- Joins twelve stator coils into three phases, four coils in series each, with a star point. It lies flat behind the winding, on the outer cheeks of the twelve tooth insulators, 1.3 mm clear of the coils.
- Datum: motor axis. Coil lines run every 30°, starting at 225°. Angles count anticlockwise as seen from the rear.
- Pins: two a coil, 1 mm thick, 36 mm out along its line and 3.5 mm to either side. They end 2.5 mm above the surface that the board rests on.
- Phase leads: soldered in at radius 33, at 240°, 260.6° and 290.6°.
- Temperature sensor: 3 mm thick, upright at radius 32.5 and 300°.
- Room: a fixed bearing boss 41.4 mm across inside, an earthed wall of radius 38.6 outside, with insulating paper between.
- Current 2.5 A continuous, 15 A peak, at 330 V; surroundings near 145 °C.
- 10,000 a year.

Hand-joining 24 wire ends would be slow and easy to get wrong, so an etched ring of polyimide-glass laminate makes the links. Its copper is not drawn here. Four heavy layers would give each phase a layer of its own, so that the phases need not cross in a layer.

The ring is 75.2 mm outside. That leaves 0.7 mm of board beyond the pin holes and 1 mm to the earthed wall for the paper. The 46 mm bore clears the bearing boss by 2.3 mm all round.

At 1.6 mm thick, the board lets each pin stand 0.9 mm proud for its solder joint. The pin holes are 1.4 mm wide, because 24 pins in twelve separate mouldings never line up exactly. Leads get 1.5 mm holes. The sensor gets a 3.2 mm hole, which holds it upright with its tip down between two coil heads.

Running this close to hot copper is too much for common FR4: it is rated for about 130 °C, 15 °C less than the surroundings here, and its ordinary grades soften at 130 to 140 °C. Polyimide-glass softens only at about 250 °C, and the ring is ordered in a grade of it that is rated for 150 °C or more, at the same 1.6 mm. It costs more than FR4 and takes up moisture, so the boards are baked dry before soldering. Its ageing still has to be tested.

The model, in FreeCAD:

```python
"""Connection board."""

import FreeCAD as App
import Part
from FreeCAD import Vector
from math import cos, radians, sin

TEETH = 12
FIRST_TOOTH = 225
SLOT_U = 34.5
POST_V = 3.5
POST_D = 3
BOARD_ID = 46
BOARD_OD = 75.2
BOARD_T = 1.6  # polyimide-glass laminate, rated for 150 °C or more
LEAD_R, LEAD_HOLE, PIN_HOLE, SENSOR_HOLE = 33, 1.5, 1.4, 3.2
SENSOR_R = 32.5
PITCH = 360 / TEETH
COIL_ANGLES = [FIRST_TOOTH + k * PITCH for k in range(TEETH)]
POST_U = SLOT_U + POST_D / 2


def polar(r, degrees):
    return r * cos(radians(degrees)), r * sin(radians(degrees))


def turned(corners, degrees):
    """Corners (x, y, ...) turned about the axis."""
    c, s = polar(1, degrees)
    return [(x * c - y * s, x * s + y * c, *rest) for x, y, *rest in corners]


SLOT_ANGLES = [angle + PITCH / 2 for angle in COIL_ANGLES]
PIN_SPOTS = [turned([(POST_U, POST_V), (POST_U, -POST_V)], angle) for angle in COIL_ANGLES]  # start and end of each coil
LEAD_SPOTS = [polar(LEAD_R, SLOT_ANGLES[0])] + [tuple(Vector(*start, 0).normalize() * LEAD_R)[:2] for start, _ in PIN_SPOTS[1:3]]  # U, V, W
SENSOR_SPOT = polar(SENSOR_R, SLOT_ANGLES[2])

board = Part.makeCylinder(BOARD_OD / 2, BOARD_T)
holes = [Part.makeCylinder(BOARD_ID / 2, BOARD_T)]
for d, spots in ((PIN_HOLE, sum(PIN_SPOTS, [])), (LEAD_HOLE, LEAD_SPOTS), (SENSOR_HOLE, [SENSOR_SPOT])):
    for x, y in spots:
        holes.append(Part.makeCylinder(d / 2, BOARD_T, Vector(x, y, 0)))
board = board.cut(holes)

result = board
Part.show(result)
```
